A spraying drone, built 300 times a year, needs a container for 10 litres of crop chemical that hangs under its hub, drains from its lowest point and is filled from a jug. Heights are from the ground, x sideways and y rearward from the centre: it hangs by four 24 mm flanges at x ±57, y ±140, height 282; carries a 0.6 kg pump on two 15 mm flanges at x ±31, y −168, height 261; has an outlet elbow for a 10 mm hole at the centre, height 118; and takes three screw caps (bore 64.6, pitch 5) on rims at x ±108, y 0, height 300, and x 0, y 235, height 305. The hub lies above height 336 forward of y 185, 16 mm hoops cross at y ±115, height 296, bending down from x ±83 at radius 70, and landings put 85 N on each hanging flange.

The liquid attacks many materials and the flanges have to be welded on, so I choose HDPE. Rotational moulding has a cheap tool for 300 a year and gives a closed body with an even 3 mm wall.

The body is a funnel down to the 10 mm outlet. Its top reaches y 158, so the hanging flanges sit close to the front and rear walls, which carry the load instead of the flat top. A low rib, 4 mm high, keeps that top from warping. The front is upright and flat where the pump hangs.

The rear neck stands on a chute 84 mm wide, beyond the hub's rim. Its floor falls at 25° into the funnel. Its ceiling, at 284 mm inside, is higher than the rib's at 283 and the top's at 279, so air leaves through the filler. The necks are 62 mm across with one raised turn of thread. They are moulded shut and cut open to 52 mm, which leaves a 5 mm land for the seal.

CAD program (FreeCAD, mm):

```python
"""Tank."""

import math
import FreeCAD as App
import Part
from FreeCAD import Vector

TANK_ROWS = [
    (118, 30, 34, 0.56), (120, 42, 47, 0.57), (124, 51, 57, 0.6), (131, 61, 69, 0.63), (141, 72, 85, 0.66), (154, 87, 107, 0.69), (168, 103, 130, 0.72),
    (183, 120, 150, 0.74), (197, 136, 162, 0.74), (210, 150, 167, 0.71), (222, 160, 168, 0.66), (234, 165, 168, 0.6), (246, 166, 168, 0.55),
    (256, 165, 168, 0.51), (263, 163, 168, 0.49), (267, 162, 168, 0.47), (273, 158, 167, 0.46), (278, 152, 164, 0.47), (281, 147, 160, 0.48), (282, 145, 158, 0.49)]
TANK_WALL, TANK_STRAIGHT = 3, (0.24, 0.04)  # the straight part of front and side, as shares of width and depth
RIB_R, RIB_HEIGHT, RIB_LENGTH = 20, 4, 294  # a round rib that keeps the top from warping
TANK_BOTTOM = TANK_ROWS[0][0]
TANK_TOP = TANK_ROWS[-1][0]
NECK_X, NECK_D, NECK_TOP, NECK_BORE = 108, 62, 300, 52
FILLER_Y, FILLER_RISE = 235, 5  # the filler neck stands behind the hub, open to the sky between the rear arms, and higher than the other two
CHUTE_FROM, CHUTE_WIDTH, CHUTE_CORNER, CHUTE_EDGE, CHUTE_ROOT = 126, 84, 24, 10, 6  # leads from the filler into the tank
CHUTE_FLOOR_Z, CHUTE_SLOPE = 240, 25  # under the filler's axis
NECK_PITCH = 5
NECK_THREAD_Z = 292.5
NECK_THREAD_DEPTH = 1.2
OUTLET_D = 10


def cos(degrees):
    return math.cos(math.radians(degrees))


def blind(d, depth, place):
    """A hole down from a place."""
    return Part.makeCylinder(d / 2, depth, Vector(*place) - Vector(0, 0, depth))


SIDE_NECKS, FILLER = [(-NECK_X, 0, NECK_TOP), (NECK_X, 0, NECK_TOP)], (0, FILLER_Y, NECK_TOP + FILLER_RISE)
NECKS = [*SIDE_NECKS, FILLER]


def thread_ridge(d, depth, z):
    """One turn on a wall of that diameter, from a height upward; a negative depth stands inward."""
    r, root = d / 2, math.copysign(0.4, depth)
    path = Part.makeHelix(NECK_PITCH, NECK_PITCH, r)
    section = Part.makePolygon([
        Vector(r - root, 0, -1.7), Vector(r + 0.95 * depth, 0, -0.6), Vector(r + depth, 0, 0.6), Vector(r - root, 0, 1.7), Vector(r - root, 0, -1.7)])
    return path.makePipeShell([section], True, True).translated(Vector(0, 0, z))


def tank_section(z, a, b, fullness):
    """A level outline of half width a and half depth b, whose corners run into its short straights without a crease."""
    x, y = TANK_STRAIGHT[0] * a, TANK_STRAIGHT[1] * b
    corners = []
    for i, j in ((-1, 1), (1, 1), (1, -1), (-1, -1)):
        poles = [
            Vector(i * a, j * y, z), Vector(i * a, j * (y + fullness * (b - y)), z),
            Vector(i * (x + fullness * (a - x)), j * b, z), Vector(i * x, j * b, z)]
        corners.append(poles if i * j < 0 else poles[::-1])
    edges = []
    for k, poles in enumerate(corners):
        edges.append(Part.LineSegment(corners[k - 1][-1], poles[0]).toShape())
        curve = Part.BezierCurve()
        curve.setPoles(poles)
        edges.append(curve.toShape())
    return Part.Wire(edges)


def tank_sections(wall):
    """The rows' outlines, set in by a wall."""
    for k, (z, a, b, fullness) in enumerate(TANK_ROWS):
        (z0, a0, b0, _), (z1, a1, b1, _) = TANK_ROWS[max(k - 1, 0)], TANK_ROWS[min(k + 1, len(TANK_ROWS) - 1)]
        flare_a, flare_b = (a1 - a0) / (z1 - z0), (b1 - b0) / (z1 - z0)
        flare = (flare_a + flare_b) / 2
        rise = wall * ({TANK_BOTTOM: 1, TANK_TOP: -1}.get(z) or flare / math.hypot(1, flare))
        yield tank_section(z + rise, a - wall * math.hypot(1, flare_a) + rise * flare_a, b - wall * math.hypot(1, flare_b) + rise * flare_b, fullness)


def tank_rib(r):
    end, bend = RIB_LENGTH / 2, r * cos(45)
    profile = Part.Wire([
        Part.Arc(Vector(0, -end - r, 0), Vector(0, -end - bend, -bend), Vector(0, -end, -r)).toShape(),
        Part.LineSegment(Vector(0, -end, -r), Vector(0, end, -r)).toShape(),
        Part.Arc(Vector(0, end, -r), Vector(0, end + bend, -bend), Vector(0, end + r, 0)).toShape(),
        Part.LineSegment(Vector(0, end + r, 0), Vector(0, -end - r, 0)).toShape()])
    return Part.Face(profile).revolve(Vector(0, 0, 0), Vector(0, 1, 0), 360)


def tank_chute(wall):
    """Runs out of the rear shoulder. Its roof lies above the rib, so the air leaves by the filler, and its floor drains into the funnel."""
    x, front, z = CHUTE_WIDTH / 2 - wall, CHUTE_FROM + wall, TANK_TOP + FILLER_RISE - wall
    r = CHUTE_CORNER - wall
    bend = r * (1 - cos(45))
    plan = Part.Wire([
        Part.Arc(Vector(x, FILLER_Y, z), Vector(0, FILLER_Y + x, z), Vector(-x, FILLER_Y, z)).toShape(),
        Part.LineSegment(Vector(-x, FILLER_Y, z), Vector(-x, front + r, z)).toShape(),
        Part.Arc(Vector(-x, front + r, z), Vector(-x + bend, front + bend, z), Vector(-x + r, front, z)).toShape(),
        Part.LineSegment(Vector(-x + r, front, z), Vector(x - r, front, z)).toShape(),
        Part.Arc(Vector(x - r, front, z), Vector(x - bend, front + bend, z), Vector(x, front + r, z)).toShape(),
        Part.LineSegment(Vector(x, front + r, z), Vector(x, FILLER_Y, z)).toShape()])
    chute = Part.Face(plan).extrude(Vector(0, 0, TANK_BOTTOM - TANK_TOP))
    below_floor = Part.makeBox(400, 400, 200, Vector(-200, -200, wall - 200))
    below_floor.Placement = App.Placement(Vector(0, FILLER_Y, CHUTE_FLOOR_Z), App.Rotation(Vector(1, 0, 0), CHUTE_SLOPE))
    chute = chute.cut(below_floor)
    # all but the upright edges
    edges = [e for e in chute.Edges if max(e.BoundBox.XLength, e.BoundBox.YLength) > 1]
    return chute.makeFillet(CHUTE_EDGE - wall, edges)


def seam_edges(body, funnel, chute):
    """The edges where funnel and chute meet, from the lowest up."""
    edges = []
    for e in body.Edges:
        middle = Part.Vertex(e.valueAt((e.FirstParameter + e.LastParameter) / 2))
        if middle.distToShape(chute)[0] < 0.01 and middle.distToShape(funnel)[0] < 0.01:
            edges.append(e)
    return sorted(edges, key=lambda e: e.CenterOfMass.z)


def tank_body(wall=0):
    """The tank's outside, or with a wall its room."""
    funnel = Part.makeLoft(list(tank_sections(wall)), True, False, False, 8)
    chute = tank_chute(wall)
    body = funnel.fuse(chute)
    body = body.makeFillet(CHUTE_ROOT + wall, seam_edges(body, funnel, chute))
    height = NECK_TOP - wall - TANK_TOP + 2 * TANK_WALL
    body = body.fuse([Part.makeCylinder(NECK_D / 2 - wall, height, Vector(x, y, z - wall - height)) for x, y, z in NECKS])
    if wall:
        roots = [e for e in body.Edges
                 if len(e.Vertexes) == 1 and isinstance(e.Curve, Part.Circle) and e.CenterOfMass.z < TANK_TOP + FILLER_RISE]
        body = body.makeFillet(wall, roots)
        body = body.makeFillet(2, sorted(body.Edges, key=lambda e: e.CenterOfMass.z)[-len(NECKS):])
    else:
        ridge = thread_ridge(NECK_D, NECK_THREAD_DEPTH, NECK_THREAD_Z - NECK_TOP)
        body = body.fuse([ridge.translated(Vector(*neck)) for neck in NECKS])
    return body.fuse(tank_rib(RIB_R - wall).translated(Vector(0, 0, TANK_TOP + RIB_HEIGHT - RIB_R)))


tank = tank_body().cut(tank_body(TANK_WALL))
holes = [blind(NECK_BORE, 2 * TANK_WALL, neck) for neck in NECKS]
holes.append(blind(OUTLET_D, 3 * TANK_WALL, (0, 0, TANK_BOTTOM + 2 * TANK_WALL)))
tank = tank.cut(holes)

result = tank
Part.show(result)
```
